Four hundred times a year, a floor-standing tissue processor needs its left side closed from just above the floor to a hood whose edge is at z 1,006, measured with y back from the floor under the middle of the front. The panel lies against frame faces at x -288.8 with M5 nuts at (y, z) (62, 96) and (169, 953); a cheek bolted to these nuts covers its front edge, in a rebate that starts at y 51 and slants from (51, 851) to (154, 1,006), and sends a 16 mm boss through it at (80, 610). At the rear, M4 nuts at x -274, z 130, 410, 690 and 970 sit in a frame face at y 640.6, and their screws also hold the rear panel; the only load is a hand leaning on it in a laboratory where solvents are used.

This is a large flat cover whose edges mostly disappear under its neighbours, so 1.21 mm DC01 steel, laser-cut, bent once and powder-coated, is enough.

The front needs no screws of its own. Two 5.5 mm holes let the cheek's M5 bolts pass, and these clamp the panel to the frame. Its slanted upper corner follows the cheek's rebate, so the cut edge is hidden. An 18 mm hole leaves 1 mm all round the cheek's boss.

The rear edge turns inward by 26 mm and lies between the frame and the rear panel. Four screws through 4.5 mm holes therefore hold both panels. The top edge stops at z 1,005, which leaves a 1 mm seam under the hood.

The part in CadQuery (millimetres):

```python
"""Left panel."""

import cadquery as cq

PANEL_T = 1.21
SKIN = 290
LINING = SKIN - PANEL_T
REAR = 643
HEM = 65
BACK = REAR - PANEL_T  # inner face of the rear panel
SEAM_Z = 1005
DECK_Y = 156
CHEEK_SCREWS = [(62, 96), (169, 953)]
CHEEK_BOSS = (80, 610)  # the cheek's boss passes through here
PANEL_SCREWS = [(-274, z) for z in (130, 410, 690, 970)]


def make_left_panel():
    cheek = cq.Workplane("YZ", origin=(-SKIN, 0, 0))
    back = cq.Workplane("XZ", origin=(0, BACK, 0))

    # side and rear flange, one sheet with a square bend of inside radius PANEL_T
    panel = (
        cq.Workplane("XY", origin=(0, 0, HEM))
        .moveTo(-SKIN, 52)
        .lineTo(-SKIN, BACK - 2 * PANEL_T)
        .tangentArcPoint((2 * PANEL_T, 2 * PANEL_T))
        .lineTo(-SKIN + 26, BACK)
        .lineTo(-SKIN + 26, BACK - PANEL_T)
        .lineTo(-SKIN + 2 * PANEL_T, BACK - PANEL_T)
        .tangentArcPoint((-PANEL_T, -PANEL_T))
        .lineTo(-LINING, 52)
        .close()
        .extrude(SEAM_Z - HEM)
    )

    # sloping front corner
    panel = panel.cut(
        cheek.polyline([(52, 850), (DECK_Y, SEAM_Z), (52, SEAM_Z)]).close().extrude(PANEL_T)
    )

    panel = panel.cut(cheek.pushPoints(CHEEK_SCREWS).circle(5.5 / 2).extrude(PANEL_T))
    panel = panel.cut(cheek.pushPoints([CHEEK_BOSS]).circle(18 / 2).extrude(PANEL_T))
    panel = panel.cut(back.pushPoints(PANEL_SCREWS).circle(4.5 / 2).extrude(PANEL_T))
    return panel


result = make_left_panel()
```
